This is the bottom sheet of a robot's cabinet. Datum: vehicle centre, x across, y along.

The cabinet's skins are welded round its edge; inside they measure 897 × 1267, with corners of radius 78.5. A frame of 40 mm tubes is welded on top and carries the arm. Below lies a chassis ring with an opening of 406 × 722 and M10 threads at (±150, ±381) and (±223, ±150). Fitters reach through that opening to the battery and electrics, often bare-handed.

Three units stand on the floor, up to 5 kg each, held by M3 screws from above:
- controller: x -382, -322 and -262, at y -271.5 and 191.5
- I/O module: (270, 224) and (270, 356)
- network switch: (-280, 229) and (-280, 351)

We build 100 a year.

The tubes carry the arm, so this sheet only has to close the cabinet, hold light units and give the skins an edge to weld to. Laser-cut S235, 3 mm thick, does that. It also gives the M3 screws six turns of thread, so no nuts are needed under a floor that lies on the chassis.

The outline is 896.8 × 1266.8, which leaves a nominal 0.1 to the skins all round, close enough for a small weld that can be dressed. Over 1.27 m, cutting and folding stray by more than that, so the sheet wouldn't drop into a closed shell. The skins are two sheets, which are put round the floor and drawn up to its edge before their seams are welded. The opening repeats the chassis ring's 406 × 722, so no lip catches the battery. The eight holes for the M10 screws are 11 across and take up the play between two weldments.

Hands pass the opening, so the cut edges are broken 0.3. The sheet is too large to tumble and is brushed in the flat. The threads are drilled in a jig.

CAD program (CadQuery, mm):

```python
"""Cabinet floor."""

import cadquery as cq


def grid(dx, dy, x=0, y=0):
    return [(x + a * dx / 2, y + b * dy / 2) for a in (-1, 1) for b in (-1, 1)]


CLEAR = {3: 3.4, 4: 4.5, 5: 5.5, 6: 6.6, 8: 9, 10: 11}  # ISO 273 medium
EDGE_BREAK = 0.3  # of cut edges that a hand meets; the large sheets are brushed to it in the flat
WIDTH = 900
LENGTH = 1270
CORNER = 80
CABINET_Z = 315
SKIN_T = 1.5
TOP_FRAME_W = 40
WEB_X = 243
WEB_Y = 401
HATCH = (2 * (WEB_X - TOP_FRAME_W), 2 * (WEB_Y - TOP_FRAME_W), 6)  # battery, fuses and electrics are reached from the cabinet through it, and their heat rises
LIGHT_SHEET = 3
RAIL_X = 150
RAIL_BOLT_Y = WEB_Y - TOP_FRAME_W / 2
RAIL_BOLTS, FLOOR_BOLTS = grid(2 * RAIL_X, 2 * RAIL_BOLT_Y), grid(2 * WEB_X - TOP_FRAME_W, 300)
EAR = 12
UNITS = {
    "IO module": dict(size=(120, 36, 60), screw=3, rows=(0,)),
    "Network switch": dict(size=(110, 60, 35), screw=3, rows=(0,)),
    "Arm controller": dict(size=(451, 168, 150), screw=3, rows=(-60, 0, 60)),
}
CABINET_UNITS = [("IO module", 270, 290, 90), ("Network switch", -280, 290, 90)]
CONTROLLER = ("Arm controller", -322, -40, 90)  # behind the left door, clear of the battery's way


def plan(inset=0):
    """The vehicle's outline, drawn in all round."""
    return (
        cq.Sketch()
        .rect(WIDTH - 2 * inset, LENGTH - 2 * inset)
        .vertices()
        .fillet(CORNER - inset)
        .reset()
    )


def unit_screws(name, x=0, y=0, angle=0):
    u = UNITS[name]
    place = cq.Location((x, y, 0), (0, 0, 1), angle)
    return [
        (place * cq.Location((end * (u["size"][0] + EAR) / 2, row, 0))).toTuple()[0][:2]
        for end in (-1, 1)
        for row in u["rows"]
    ]


hatch = (
    cq.Workplane("XY", origin=(0, 0, CABINET_Z))
    .rect(*HATCH[:2])
    .extrude(LIGHT_SHEET)
    .edges("|Z")
    .fillet(HATCH[2])
)

floor = (
    cq.Workplane("XY", origin=(0, 0, CABINET_Z))
    .placeSketch(plan(SKIN_T + 0.1))
    .extrude(LIGHT_SHEET)
    .cut(hatch)
    .faces("|Z")
    .edges()
    .chamfer(EDGE_BREAK)
    .faces(">Z")
    .workplane(origin=(0, 0, 0))
    .pushPoints(RAIL_BOLTS + FLOOR_BOLTS)
    .hole(CLEAR[10])
)

for unit in [*CABINET_UNITS, CONTROLLER]:
    floor = (
        floor.faces(">Z")
        .workplane(origin=(0, 0, 0))
        .pushPoints(unit_screws(*unit))
        .hole(UNITS[unit[0]]["screw"])
    )

result = floor
```
